Each unit has five wire terminals, so 10,000 are needed a year. One holds a single copper or aluminium conductor from 8 to 1 AWG and carries 100 A. It is fastened to a flat metal seat by an M6 screw with a 14 mm conical washer; head and washer together are 6.1 mm high. Measured from this screw, the seat ends 9 mm away on the side where the wire comes in, and beyond that edge there is a recess at least 2 mm deep below the seat's face. One seat is a 1.5 mm sheet, and there the recess is a slot right through it, 17.6 mm wide and ending 11.9 mm from the screw. The wire arrives parallel to the seat, over the screw. Three of the seats are the floor of a bent channel: its walls stand 19.6 mm apart, its bends leave 17.2 mm of flat between them, and its contact leaves begin 22.5 mm from the M6 screw, on the side away from the wire's entry. Tightening the wire's own screw, an M10 x 16 set screw, must not turn the terminal. Dry, indoors, up to 600 V.

Everything but the holes can lie in one profile, so the lug is extruded in 6061-T6, sawn to 17 mm, drilled, tapped and tinned. Aluminium suits both kinds of wire, and sawing is cheap at 10,000 a year.

The profile is a 4 mm tang with a block 30 mm high. The block starts 7.5 mm from the M6 screw, just clear of the washer's 7 mm radius. Its 11 mm wire bore is centred 16.5 mm up, so the wire's underside at 11 mm passes over the screw head, which ends at 10.1 mm.

The M10 thread runs down to 1 mm above the bore's floor, so that the set screw also reaches an 8 AWG wire. At the tang's end a rib hangs 1.5 mm down behind the seat's edge and stops the lug turning. The tang's section is 17 x 4 = 68 mm², or 1.5 A/mm².

The part in FreeCAD (millimetres):

```python
"""Lug. For an M6 screw and one conductor of 8 to 1 AWG: the thread runs on to 1 above the bore's floor."""

import FreeCAD as App
import Part
from FreeCAD import Vector

SKIN = 1.5
PLAY = 0.2
LUG_W, LUG_H, LUG_TANG, LUG_HOLE, LUG_BORE, LUG_BORE_H, LUG_TAP = 17, 30, 4, 6.4, 11, 16.5, 18
LUG_MOUTH, LUG_BACK, LUG_SEAT, LUG_RIB = 7.5, 22, 9, 2.5  # its seat ends where the anti-turn rib hangs down
LUG_SCREW, LUG_END = (LUG_MOUTH + LUG_BACK) / 2, -LUG_SEAT - PLAY - LUG_RIB
LUG_SECTION = [(LUG_BACK, 0), (LUG_BACK, LUG_H), (LUG_MOUTH, LUG_H), (LUG_MOUTH, LUG_TANG), (LUG_END, LUG_TANG), (LUG_END, -SKIN), (LUG_END + LUG_RIB, -SKIN), (LUG_END + LUG_RIB, 0)]

points = [Vector(-LUG_W / 2, y, z) for y, z in LUG_SECTION]
body = Part.Face(Part.makePolygon(points + points[:1])).extrude(Vector(LUG_W, 0, 0))

hole = Part.makeCylinder(LUG_HOLE / 2, LUG_TANG)
bore = Part.makeCylinder(LUG_BORE / 2, LUG_BACK, Vector(0, 0, LUG_BORE_H), Vector(0, 1, 0))
tap = Part.makeCylinder(5, LUG_TAP, Vector(0, LUG_SCREW, LUG_H - LUG_TAP))
tip = Part.makeCone(0, 4.25, 2.5, Vector(0, LUG_SCREW, LUG_H - LUG_TAP - 2.5))

result = body.cut(hole).cut(bore).cut(tap).cut(tip).removeSplitter()
Part.show(result)
```
